The gate is the disc that seals a vacuum valve's 38.1 mm bore. It carries a 40.87 × 3.53 mm O-ring and presses it on a flat seat, 39.1 to 51 mm in diameter. A 3.97 mm cross pin holds the gate, its axis 8.4 mm behind the seat when shut. From the centre plane, lifting links occupy 10.7 to 14.7 mm on each side of the pin, and a spring coil 7.2 mm wide sits in the middle. Support and pressure load come to 700 N; 0.14 mm of play closes under it. Before the gate moves sideways it drops 1.75 mm, and the ring must then be clear of the wall and stay in place. Once down, the back of the disc rests level on a carriage, before and behind the pin, 4.85 mm from the pin's axis toward the seat. Lugs of the carriage lie under the gate, 4 mm behind the axis when shut; their tips reach 0.7 mm past the axis and are chamfered 2 mm. They draw back 2.8 mm as the gate drops, and the gate must clear them all the way. Air must not be trapped behind the ring. The shop's smallest undercutting tool is 6 mm wide with 60 degree flanks. Output is 400 a year.

The ring must stay in when the gate leaves the seat, so it sits in a dovetail groove. The gate is turned from stainless 304 as a 52 mm blank, 11.85 mm thick; groove and bosses are then milled, which leaves the disc 3.5 mm thick.

The groove is 2.56 mm deep with a 3.25 mm mouth. The ring stands 0.97 mm proud, and clears the wall by 0.8 mm after the drop. Shut, the face is drawn 0.05 mm off the seat. Once 0.14 mm of play has closed, 0.78 mm of squeeze is left, or 22 %.

The cutter enters through a slot in the rim, which also vents the groove's outer corner. Two 1.5 mm holes in the face vent the inner one.

Behind the disc two bosses, from 4 to 10.5 mm off centre, carry the pin in 4 mm holes. The 8 mm between them takes the spring. They hold the disc's back 4.85 mm from the pin's axis, so that it comes down level on the carriage. Lowered, they reach 3.5 + 1.75 = 5.25 mm behind the axis's shut place, 1.25 mm deeper than the tops of the lugs, so their rear edges are chamfered 2 mm. With the lugs drawn back, chamfer then lies 0.9 mm from chamfer; on the way down the gap is 0.38 mm at the least. Bearing pressure is 700 / (2 × 6.5 × 4) = 13 MPa.

The model, in CadQuery:

```python
"""Gate. The cutter's way in vents the dovetail's outer corner, and two holes in the face vent the inner one."""

from math import radians, tan
import cadquery as cq

CASE_W = 80
CASE_H = 25
WALL = 2.5
INNER_W, INNER_H = CASE_W - 2 * WALL, CASE_H - 2 * WALL
EYE_D = 4
LINK_T = 4
UPPER_T = 2.5
SHEET_PLAY = 0.2
SLOT = LINK_T + 2 * SHEET_PLAY
FORK = SLOT + 2 * UPPER_T
GATE_D, GATE_T, GATE_GAP = 52, 3.5, 0.05
GATE_SEAL, GATE_CORD = 40.87, 3.53  # AS568-223
DOVE_MOUTH, DOVE_BREAK, DOVE_VENT_DEPTH = 3.25, 0.1, 2
DOVE_FLOOR, DOVE_FLANK = 6, 60  # the smallest dovetail cutter
SQUEEZE, SLACK = 0.78, 0.14
DOVE_DEPTH = GATE_CORD - SQUEEZE - SLACK - GATE_GAP
WHEEL_D = 19.7
WHEEL_W = 8
SIDE_GAP = 0.1
END_PLAY = 0.1
EYE_R = 3.5
EYE_CHAMFER = 2
ARM_W, EYE_W, SPRING_GAP = 6, 4, 8
ARM_OUT = INNER_W / 2 - SIDE_GAP - WHEEL_W - END_PLAY
ARM_IN = ARM_OUT - ARM_W
EYE_OUT = ARM_IN - SLOT
GATE_LINK_Y = EYE_OUT - EYE_W - SLOT / 2
BOSS_OUT = GATE_LINK_Y - SLOT / 2
AXLE_Z = (WHEEL_D - INNER_H) / 2
BOSS_H = FORK / 2 - AXLE_Z
VENT_D = 1.5

GATE_SEAL_R, GATE_FACE = (GATE_SEAL + GATE_CORD) / 2, BOSS_H + GATE_T
DOVE_Z = GATE_FACE - DOVE_DEPTH
FLANK = [(DOVE_MOUTH / 2 + DOVE_BREAK, GATE_FACE), (DOVE_MOUTH / 2, GATE_FACE - DOVE_BREAK),
         (DOVE_MOUTH / 2, DOVE_Z + (DOVE_FLOOR - DOVE_MOUTH) / 2 * tan(radians(DOVE_FLANK))), (DOVE_FLOOR / 2, DOVE_Z)]
DOVETAIL = FLANK + [(-u, z) for u, z in FLANK[::-1]]

groove = (
    cq.Workplane("XZ")
    .polyline([(GATE_SEAL_R + u, z) for u, z in DOVETAIL])
    .close()
    .revolve(360, (0, 0, 0), (0, 1, 0))
)
cutter_way = (
    cq.Workplane("YZ", origin=(-GATE_SEAL_R, 0, 0))
    .polyline(DOVETAIL)
    .close()
    .extrude(-DOVE_FLOOR)
)
dove_vents = (
    cq.Workplane("XY", origin=(0, 0, GATE_FACE))
    .polarArray(GATE_SEAL_R - DOVE_FLOOR / 2, 90, 360, 2)
    .circle(VENT_D / 2)
    .extrude(-DOVE_VENT_DEPTH)
)
bosses = (
    cq.Workplane("XY", origin=(0, 0, -EYE_R))
    .rarray(1, BOSS_OUT + SPRING_GAP / 2, 1, 2)
    .rect(2 * EYE_R, BOSS_OUT - SPRING_GAP / 2)
    .extrude(BOSS_H + EYE_R)
    .faces("<Z")
    .edges("|Y")
    .chamfer(EYE_CHAMFER)
)
eye = cq.Workplane("XZ").circle(EYE_D / 2).extrude(BOSS_OUT + 1, both=True)

gate = (
    cq.Workplane("XY", origin=(0, 0, BOSS_H))
    .circle(GATE_D / 2)
    .extrude(GATE_T)
    .cut(groove)
    .cut(cutter_way)
    .cut(dove_vents)
    .union(bosses)
    .cut(eye)
)

result = gate
```
